Six level steel rods of 3.5 mm wire cross the lower half of a wall clock's open frame. A part is needed to tie their middles together from behind, so that a 5 N push on one is shared by its neighbours. Measured down from the frame's centre, the rod axes run from 52 to 135 mm in steps of 16.6 mm. A panel ends at 40 mm, and the space under the lowest rod must stay free for a hook that hangs on the rim. The wall is about 16 mm behind the rods' backs. Production is 4,000 clocks a year, for indoor use.

A single straight wire across the backs touches all six rods and leaves their fronts unbroken. I use 3.5 mm mild steel wire, the same stock as the rods, so both sides of each crossing heat alike in resistance welding. It takes up only 3.5 mm of the 16 mm behind the rods.

The outer rod axes are 83 mm apart, or 86.5 mm over the wire. The tie is 90.5 mm long. Its lower end is flush with the underside of the lowest rod, which keeps the hook's space free. Its upper end stands 4 mm above the top rod and stays about 6 mm short of the panel.

The wire is straightened, sheared square and deburred, since its upper end stands free where a duster passes. It is powder coated with the welded frame.

The model, in CadQuery:

```python
"""Upright, drawn lying along +X, with the centre of its lower end at the origin (136.75 mm below the frame's centre)."""

import cadquery as cq

WIRE = 3.5
UPRIGHT_LENGTH = 90.5
length = UPRIGHT_LENGTH

rod = cq.Workplane("YZ").circle(WIRE / 2).extrude(length)

result = rod
```
